Design the lever that locks a disposable tip's piston into a dispenser's carriage. Its pivot is the datum: a 2 mm pin between cheeks 7.2 mm apart. Down is toward the nozzle.

- **Carriage:** the cheeks' front edges lie 7.8 mm forward of the pivot, and 8.8 mm from 7.8 mm below it. From 11.2 to 13.6 mm below it, a fork for the piston's neck leaves the arm a slot 4.5 mm wide.
- **Piston head:** 7 mm across, axis 3.5 mm behind the pivot, top 5.8 mm below it. It enters from the front with the lever open and is trapped when shut.
- **Leaf spring:** steel face 7.1 mm behind the pivot, with a 0.68 mm hump straight behind it; about 87 N/mm. It should hold the lever shut or open.
- **Rack:** its end, 7 mm above the pivot and 8.1 to 11 mm forward, stops the lever after 58°.
- **Cover:** slot 5 mm wide, from 11.1 to 15.5 mm forward, with a rail along each inner edge. The carriage travels 50 mm upward; from about 20 mm the lever is behind the rails and must not open.

A finger works it from outside with at most 15 N. 4 to 40 °C; 20,000 a year.

One lever has to trap the piston, click at both ends and stay shut during filling. I injection mould it in nylon, which is tough and slides on the steel pin and leaf without grease.

A flat jaw closes on the front of the piston's head. Turned 58°, its edge clears the head's path by 0.6 mm.

The heel is an arc of 7.2 mm outer radius. It pushes the hump back about 0.7 mm, with some 60 N. The arc spans 35°, so at both ends of the turn it has passed the hump by 11.5° and the leaf holds it there. Open, the heel's end clears the top of the piston's head by 0.25 mm.

A cross keel, 9.2 mm wide, lies 0.3 mm behind the cover's rails. It is too wide for the slot, so the lever cannot open once it is behind them. Before that, the leaf alone holds it shut.

The arm is 4 mm wide, with about 0.5 mm a side in the cover's slot and 0.25 mm in the carriage's fork. Where it meets the keel, 15 N gives 15 × 17 / (4 × 4.3² / 6) = 21 MPa. Outside, it ends in a finger tab about 14 mm wide.

CAD program (FreeCAD, mm):

```python
"""Locking lever. Closed, origin at its pivot; +X is up, away from the nozzle, and -Z is forward."""

import math
import FreeCAD as App
import Part
from FreeCAD import Vector

DRAFT = 1
FINE_DRAFT = 0.6
FRONT = -19
PADDLE = [(-18, 7.1, 2.2, 1.8, -2.2, 1.8), (-7, 6.8, 2, 1.7, -2, 1.7), (-3, 5.9, 1.9, 1.6, -1.9, 1.6),
          (-1, 3.9, 1.6, 1.3, -1.6, 1.3), (0, 1.5, 0.7, 0.5, -0.7, 0.5)]
PIN_D = 2
LEVER_Z = -3.5
LEVER_END = (-27.6, -24.8)
LEVER_T = 4
LEVER_ANGLE = 46
LEVER_OPEN = 58
KEEL_X, KEEL_Z, KEEL_T, KEEL_W = (-10.6, -4), -10.8, 1.5, 9.2  # from the pivot; the cover's rails keep it shut
HUB_R, HEEL_THROW, HEEL_R, HEEL_ANGLE = 2.4, 6, 1.2, 11.5  # shut and open, the heel is this far past a leaf's hump
CLICK_W = 6.8
PISTON_HEAD_R = 3.5


def outline(half, back, shoulder, front, chin):
    """Control points of a section's back, side, front and other side.

    The sides lean by the draft; back and front are the squarer the less they rise."""
    ends = []
    for tip, rise in ((back, shoulder), (front, -chin)):
        square = min(max(1 - abs(rise) / half, 0), 0.8)
        side = [(1, 0)] + [(u + (1 - u) * square, v + (1.02 - v) * square) for u, v in ((1, 0.45), (0.765, 0.9), (0.295, 1.2))]
        side = [(u, tip - rise + v * rise) for u, v in side]
        side = [(u * (half - v * math.tan(math.radians(DRAFT))), v) for u, v in side]
        ends.append(side + [(-u, v) for u, v in side[::-1]])
    return [ends[0], [ends[0][-1], ends[1][-1]], ends[1][::-1], [ends[1][0], ends[0][0]]]


def handles(points, steps):
    """Cubic spans through the points, which join smoothly and never overshoot them."""
    rates = [(b - a) * (1 / h) for a, b, h in zip(points, points[1:], steps)]
    inner = [Vector(*[min((p + q) / 2, 3 * p, 3 * q, key=abs) * (p * q > 0) for p, q in zip(a, b)])
             for a, b in zip(rates, rates[1:])]
    slopes = [rates[0], *inner, rates[-1]]
    return [[a, a + p * (h / 3), b - q * (h / 3), b]
            for a, b, p, q, h in zip(points, points[1:], slopes, slopes[1:], steps)]


def bezier_edge(poles):
    curve = Part.BezierCurve()
    curve.setPoles(poles)
    return curve.toShape()


def bezier_face(poles):
    surface = Part.BezierSurface()
    surface.increase(len(poles) - 1, len(poles[0]) - 1)
    for i, row in enumerate(poles, 1):
        for j, pole in enumerate(row, 1):
            surface.setPole(i, j, pole)
    return surface.toShape()


def body(rows):
    """A smooth loft through the rows, each at its place along X."""
    steps = [math.dist(a, b) for a, b in zip(rows, rows[1:])]
    rings = [[[Vector(at, u, v) for u, v in edge] for edge in outline(*sizes)] for at, *sizes in rows]
    faces = [Part.Face(Part.Wire([bezier_edge(edge) for edge in ring])) for ring in (rings[0], rings[-1])]
    for edges in zip(*rings):
        faces += map(bezier_face, zip(*[handles(points, steps) for points in zip(*edges)]))
    shell = Part.Shell(faces)
    shell.sewShape()
    return Part.Solid(shell)


def paddle():
    """A finger tab along X with its round end at the origin."""
    return body(PADDLE)


def drafted(section, width):
    """A solid across Y, widest at its middle; section gives its wire from y and the inset."""
    slope = math.tan(math.radians(FINE_DRAFT))
    return Part.makeLoft([section(y, abs(y) * slope) for y in (-width / 2, 0, width / 2)], True, True)


def polar(radius, angle, y=0):
    a = math.radians(angle)
    return Vector(radius * math.cos(a), y, radius * math.sin(a))


HEEL_START = 90 - LEVER_OPEN + HEEL_ANGLE
HEEL_STOP = 90 - HEEL_ANGLE


def heel_section(y, inset):
    r = HEEL_R - inset
    middle = (HEEL_START + HEEL_STOP) / 2
    inside, outside = HEEL_THROW - r, HEEL_THROW + r
    a, b = polar(outside, HEEL_START, y), polar(outside, HEEL_STOP, y)
    c, d = polar(inside, HEEL_STOP, y), polar(inside, HEEL_START, y)
    stop_tip = polar(HEEL_THROW, HEEL_STOP, y) + polar(r, HEEL_STOP + 90)
    start_tip = polar(HEEL_THROW, HEEL_START, y) + polar(r, HEEL_START - 90)
    return Part.Wire([Part.Arc(a, polar(outside, middle, y), b).toShape(),
                      Part.Arc(b, stop_tip, c).toShape(),
                      Part.Arc(c, polar(inside, middle, y), d).toShape(),
                      Part.Arc(d, start_tip, a).toShape()])


def keel_section(y, inset):
    x1, x2 = KEEL_X[0] + inset, KEEL_X[1] - inset
    z1, z2 = KEEL_Z + inset, KEEL_Z + KEEL_T - inset
    return Part.makePolygon([Vector(x1, y, z1), Vector(x2, y, z1), Vector(x2, y, z2), Vector(x1, y, z2),
                             Vector(x1, y, z1)])


end, along = Vector(LEVER_END[0], 0, LEVER_END[1]), polar(1, 180 + LEVER_ANGLE)
across, jaw = polar(1, 270 + LEVER_ANGLE), -PISTON_HEAD_R - LEVER_Z

tab = paddle()
tab.Placement = App.Placement(end, App.Rotation(Vector(0, 1, 0), 180 - LEVER_ANGLE))
tab = tab.cut(Part.makeBox(40, 20, 20, Vector(-40, -10, FRONT - 1.4 - LEVER_Z)))

# Hub, heel and keel, on an arm with the jaw that closes on the piston's head
heel = drafted(heel_section, CLICK_W)
hub_end_r = HUB_R - CLICK_W / 2 * math.tan(math.radians(FINE_DRAFT))
hubs = [Part.makeCone(HUB_R, hub_end_r, CLICK_W / 2, Vector(0, 0, 0), Vector(0, side, 0)) for side in (-1, 1)]
keel = drafted(keel_section, KEEL_W)
points = [polar(HEEL_THROW, HEEL_START), polar(HEEL_THROW, HEEL_STOP),
          Vector(-3.5, 0, jaw), Vector(-9.8, 0, jaw), Vector(-9.8, 0, jaw - 3.2),
          end - along * 8 - across * 1.8, end - along * 8 + across * 1.8,
          Vector(KEEL_X[0], 0, KEEL_Z + 0.4), Vector(KEEL_X[1] - 0.5, 0, KEEL_Z + 0.4), Vector(2, 0, -1)]
arm = Part.Face(Part.makePolygon(points + points[:1]))
arm = arm.translated(Vector(0, -LEVER_T / 2, 0)).extrude(Vector(0, LEVER_T, 0))
pin = Part.makeCylinder(PIN_D / 2 + 0.1, CLICK_W, Vector(0, -CLICK_W / 2, 0), Vector(0, 1, 0))

lever = tab.fuse([heel, *hubs, keel, arm]).removeSplitter()
result = lever.cut(pin).removeSplitter()
Part.show(result)
```
